- Hangs a spray rod under a drone's motor pod and lets it swing aside when it strikes crop or ground, then return.
- Datum: the pod's underside, on the rod's axis; depths downwards.
- Pod: a flat pad, about 21.4 × 43.4 mm with rounded corners, with two M3 threads 15 mm either side of the axis along its length.
- The screws carry plastic bushes, 4.5 mm outside and 5 mm long overall, including a flange 7.5 × 0.75 mm under the head.
- Rod: 14 mm aluminium tube, upper end at 22 mm. A hose enters its side from 56.5 mm down, and that opening must stay free.
- Rod and nozzle weigh about 50 g; full lift doubles that with a full tank, and makes it 3.3 times as much with an empty one.
- Pesticide drips, sun, and constant vibration.
- 12,000 a year.

A rod that yields and comes back needs a spring without joints, and rubber does this in one piece. EPDM stands the weather and the spray, and the boot is pressed in a mould that parts at its flange.

Below the flange is a tapered sleeve, 21 mm across at the top. The boot's first 22 mm are hollow, with an 11 mm bore and no rod inside: this is where it bends. The next 30 mm grip the rod in a 13.2 mm bore, stretched by 6 %, which easily holds 50 g, and the 165 g of full lift with an empty tank. The step between the bores stops the rod at its height. The boot ends at 52 mm, 4.5 mm above the hose's opening.

The flange is 21.6 × 40 mm and 4.8 mm thick. Its 4.5 mm holes take the bushes, on which the screws stop with the rubber squeezed only to 4.25 mm. The bushes are plastic, with about 8.5 mm² of section, and bear some 250 N each at 30 MPa. So the screws are tightened to only 0.15 N m, and thread locker keeps them from shaking loose.

CAD program (CadQuery, mm):

```python
"""Rod boot. The flexible root of a drop rod. Z points up; its zero is on the rod's axis, 22 mm above the pod's underside."""

import math
import cadquery as cq

STRETCH = 1.06  # of the boot on the rod
POD_BOTTOM = -22
BOOT_END = -74
BOOT_SCREW_Y = 15
ROD_D = 14
ROD_Z = (-44, -202)


def tan(degrees):
    return math.tan(math.radians(degrees))


def level(z):
    return cq.Workplane("XY", origin=(0, 0, z))


BOOT_FLANGE = 4.8

flange = level(POD_BOTTOM).rect(21.6, 40).extrude(-BOOT_FLANGE).edges("|Z").fillet(9)

end_radius = 21 / 2 - (POD_BOTTOM - BOOT_END) * tan(1.6)
sleeve = (
    cq.Workplane("XZ")
    .polyline([(0, POD_BOTTOM), (21 / 2, POD_BOTTOM), (end_radius, BOOT_END), (0, BOOT_END)])
    .close()
    .revolve(360, (0, 0), (0, 1))
)

rod_socket = level(BOOT_END).circle(ROD_D / STRETCH / 2).extrude(ROD_Z[0] - BOOT_END)
bore = level(POD_BOTTOM).circle((ROD_D - 3) / 2).extrude(-30)
screw_holes = (
    level(POD_BOTTOM)
    .pushPoints([(0, -BOOT_SCREW_Y), (0, BOOT_SCREW_Y)])
    .circle(4.5 / 2)
    .extrude(-BOOT_FLANGE)
)

boot = flange.union(sleeve).cut(rod_socket).cut(bore).cut(screw_holes)

result = boot
```
